Two of these pipes on each helicopter lead hot exhaust gas aft from the engine to the silencers, past a petrol tank and a belt pulley. 200 a year. Datum: centre of the exhaust port's face; x forward, z up.
- Front end: stands in a flange with a 22.1 mm hole, square to x, and is welded to it.
- Rear end: meets a 22 mm pipe, parallel to x, at x = −310.75, z = 40, in the same vertical plane. A sleeve 26 mm long covers the joint.
- The pipe gets 2.5 mm of lagging.
- Pulley: 95 mm across, upright axis at x = −110.75 and 60 mm to the side, underside at z = 54.
- Heat shield over the tank at z = −22.
- A 10 mm cross post at x = −201, z = 7.
- Light, and proof against hot gas and vibration.

Hot gas and welding call for 304 stainless, and low weight for a thin tube: 22 × 0.8 mm, which fits flange and sleeve as it is.

The route is the real question. With its lagging the pipe is 27 mm thick and reaches to 60 − 13.5 = 46.5 mm from the pulley's axis, but the pulley's radius is 47.5 mm. They would touch at the same height, so the pipe has to pass underneath.

It leaves the port level, then climbs 40 mm over a length of 146 mm, at about 15 degrees, and runs level again to the silencer. Beside the pulley's axis its centre is at z = 19, so the lagging stays about 20 mm below the pulley. Further aft the lagging clears the cross post by some 14 mm, and at the front it stays 8 mm above the shield.

Both bends lie in one plane and share a 55 mm radius, so one bending die makes them, and the same pipe serves left and right.

The part in CadQuery (millimetres):

```python
"""Header."""

import math

import cadquery as cq

MODULE = 1.5
GEAR_TEETH = 61
PINION_TEETH = 17
LAY_X = MODULE * (GEAR_TEETH + PINION_TEETH) / 2
BELT_SPAN = 88.25
CRANK_X = LAY_X + BELT_SPAN
CYLINDER_Z = 345
PORT_X = CRANK_X - 36  # face of the exhaust ports
PIPE_Z = 385
CONE_X = -200
HEADER_D = 22
HEADER_WALL = 0.8
HEADER_R = 55
HEADER_RISE = (70, -76)


def header_corners(start=0, short=0):
    """The header's line from its flange on x = 0 up to the exhaust's level."""
    rise = PIPE_Z - CYLINDER_Z
    return [(-start, 0), (HEADER_RISE[0] - PORT_X, 0), (HEADER_RISE[1] - PORT_X, rise), (CONE_X + short - PORT_X, rise)]


corners = header_corners()
inside = HEADER_D - 2 * HEADER_WALL
outside = HEADER_D

# both bends turn by the slope of the rising leg
(x0, z0), (x1, z1), (x2, z2), (x3, z3) = corners
slope = math.atan2(z2 - z1, x1 - x2)
setback = HEADER_R * math.tan(slope / 2)
dx = setback * math.cos(slope)
dz = setback * math.sin(slope)

path = (
    cq.Workplane("XZ")
    .moveTo(x0, z0)
    .lineTo(x1 + setback, z1)
    .tangentArcPoint((x1 - dx, z1 + dz), relative=False)
    .lineTo(x2 + dx, z2 - dz)
    .tangentArcPoint((x2 - setback, z2), relative=False)
    .lineTo(x3, z3)
    .wire()
)

result = (
    cq.Workplane("YZ")
    .workplane(offset=x0)
    .circle(outside / 2)
    .circle(inside / 2)
    .sweep(path)
)
```
